A switchboard feeder needs its printed data on the flat plastic front of its door, behind the switching lever. Measured from a point 2 mm to the left of the door's lower left corner, the free field lies between a groove that ends at z 140.6 and a lever slot that starts at z 189.7, and between a pocket ending at x 48.4 and the meter's frame at x 293. In ON the lever's 27 mm hub stops with its axis at x 178, 15 mm in front of the door, and hands and cleaning cloths pass over the surface; 3,000 labels are used a year.

The label has to lie flat under a moving lever, so it is self-adhesive polyester film, 0.2 mm thick, cut on a steel-rule die. In ON the hub stands over its right end with about 2 mm of air, which a film does not use up.

At 112 × 33 mm, from x 62 and z 148, it stays 7.4 mm above the groove and 8.7 mm below the lever slot. The adhesive therefore sits on flat plastic all round and bridges no edge. The corners have a 1 mm radius, because a sharp corner is the first place where a cloth lifts the film.

The part in OpenSCAD (millimetres):

```openscad
// Label.

$fn = 96;

LABEL = [62, 174, 148, 181];  // x from, x to, z from, z to
LABEL_T = 0.2;

module rect(u0, u1, v0, v1, r) {
    translate([u0 + r, v0 + r])
        offset(r = r)
            square([u1 - u0 - 2 * r, v1 - v0 - 2 * r]);
}

module label() {
    rotate([90, 0, 0])
        linear_extrude(height = LABEL_T)
            rect(LABEL[0], LABEL[1], LABEL[2], LABEL[3], r = 1);
}

label();
```
